One end of a floating brush unit needs a part that holds the roller's bearing and its motor. Datum: the roller's axis; x points away from the robot, z up, mm.

The beam that carries it ends here: 30 x 60, with M8 threads at (−115.5, 34.2) and (−115.5, 64.2). The bearing housing has a 40 barrel and two M6 screws 53 apart, on the line to the motor. The gearmotor, 1.8 kg, centres at (−194.4, 72.7). It has a 22 boss and four M5 threads on a 44 circle, and moves 2 mm each way along that line to tension the belt. The belt pulls with 500 N, 28 beyond the beam's end.

A hood cap needs M4 threads at (−105, 109) and (5, 65). A belt case with 35 end radii, its sides bulging to 90 wide halfway along, needs five more; along the line from the roller and above it: (27.7, ±33), (103.7, −38), (160.7, 35), (179.7, −33).

Wet surroundings. 120 a year.

All the fixings lie in one plane, so a flat plate will do, laser-cut from 6061 and then tapped. The belt pulls 25 mm outside the plate's middle and bends it with 12.5 N m. The plate is weakest across the bearing hole, which leaves at least 30 of its 70 mm. Even if all the bending crosses there, that is 12.5 / 0.20 cm3 = 63 MPa, under a quarter of the 276 MPa at which 6061-T6 yields.

The thickness is 6.35 mm. That gives six turns of thread for the bearing's M6 screws and nine for the M4 screws, so no nuts are needed behind the plate.

The outline joins two shapes. One follows the belt case and closes its open side. The other is a web that covers the beam's end and reaches the hood cap's screws.

The bearing hole is 40.3 mm. The motor's boss and its four screws sit in slots 4 mm longer than they are wide, all parallel to the belt, which gives the 2 mm each way. Two 9 mm holes take the beam's screws. The plate is anodised against the wet.

The part in OpenSCAD (millimetres):

```openscad
// Drive arm in side view: X points away from the robot, Y up, and Z through the plate. The roller's axis is at X 630, Y 85.

$fn = 96;
eps = 0.01;

PLATE = 6.35;
CLEAR_M5 = 5.5;
CLEAR_M8 = 9;
HULL_X = 370;
LINK = 117;
LINK_ANGLE = 5;
ALONG_LINK = [cos(LINK_ANGLE), sin(LINK_ANGLE)];
CLEVIS_REACH = 28;
LINK_AT = [HULL_X + CLEVIS_REACH, 66];
HANGER_AT = LINK_AT + ALONG_LINK * LINK;
BRUSH_D = 170;
SPINDLE_BARREL = 40;
BRUSH_AT = [630, BRUSH_D / 2];
CENTRES = 207.5;
DRIVE_SLOPE = 20.5;
ALONG_DRIVE = [cos(DRIVE_SLOPE), -sin(DRIVE_SLOPE)];
MOTOR_AT = BRUSH_AT - ALONG_DRIVE * CENTRES;
MOTOR_SCREW_R = 22;
MOTOR_BOSS_D = 22;
MOTOR_SLIDE = 4;
BEARING_BOLT = 26.5;
BEAM_W = 30;
BEAM_H = 60;
BEAM_SLOT = 15;
BEAM_AT = HANGER_AT + [0, CLEVIS_REACH + BEAM_H / 2];
CAP_SCREWS = [[525, 194], [635, 150]];
CASE_R = 35;
CASE_BELLY = 45;
CASE_SCREWS = [for (p = [[-57, 35], [76, 33], [-76, -33], [0, -38], [76, -33]]) [CENTRES / 2 + p[0], p[1]]];
BEARING_BOLTS = [[CENTRES - BEARING_BOLT, 0], [CENTRES + BEARING_BOLT, 0]];
BEAM_SCREWS = [for (y = [-BEAM_SLOT, BEAM_SLOT]) BEAM_AT + [0, y]];

module circles(d, points) {
    for (p = points) translate(p) circle(d = d);
}

module slot(length, d) {
    hull() circles(d, [[-length / 2, 0], [length / 2, 0]]);
}

module on_drive_line() {
    translate(MOTOR_AT) rotate(-DRIVE_SLOPE) children();
}

// Round ends about motor and roller, joined by two long arcs.
module case_outline() {
    sweep = (pow(CENTRES / 2, 2) + pow(CASE_BELLY, 2) - pow(CASE_R, 2)) / (2 * (CASE_BELLY - CASE_R));
    lean = asin(CENTRES / 2 / (sweep - CASE_R));
    steps = 48;
    long_arc = [for (i = [0 : steps])
        let (a = lean * (2 * i / steps - 1))
        [CENTRES / 2 + sweep * sin(a), CASE_BELLY - sweep * (1 - cos(a))]];
    hull() {
        circles(2 * CASE_R, [[0, 0], [CENTRES, 0]]);
        polygon(long_arc);
        mirror([0, 1]) polygon(long_arc);
    }
}

// The web: it covers the beam's end and reaches the hood cap's screws and the roller's bearing.
module arm_web() {
    first = CAP_SCREWS[0];
    last = CAP_SCREWS[1];
    back = BEAM_AT[0] - BEAM_W / 2 - 2;
    offset(r = 5) offset(delta = -5)
        polygon([
            [back, BEAM_AT[1] - BEAM_H / 2 - 3],
            [back, first[1] - 20],
            [first[0] - 8, first[1] + 8],
            [first[0] + 6, first[1] + 8],
            [last[0] + 9, last[1] + 7],
            [last[0] + 9, BRUSH_AT[1] - 15]
        ]);
}

module arm_holes() {
    circles(CLEAR_M8, BEAM_SCREWS);
    circles(SPINDLE_BARREL + 0.3, [BRUSH_AT]);
    on_drive_line() {
        // the motor slides to tension the belt
        slot(MOTOR_SLIDE, MOTOR_BOSS_D + 0.4);
        for (a = [45 : 90 : 315])
            translate(MOTOR_SCREW_R * [cos(a), sin(a)]) slot(MOTOR_SLIDE, CLEAR_M5);
    }
    // tapped holes
    circles(4, CAP_SCREWS);
    on_drive_line() {
        circles(6, BEARING_BOLTS);
        circles(4, CASE_SCREWS);
    }
}

difference() {
    linear_extrude(PLATE) {
        arm_web();
        on_drive_line() case_outline();
    }
    translate([0, 0, -eps]) linear_extrude(PLATE + 2 * eps) arm_holes();
}
```
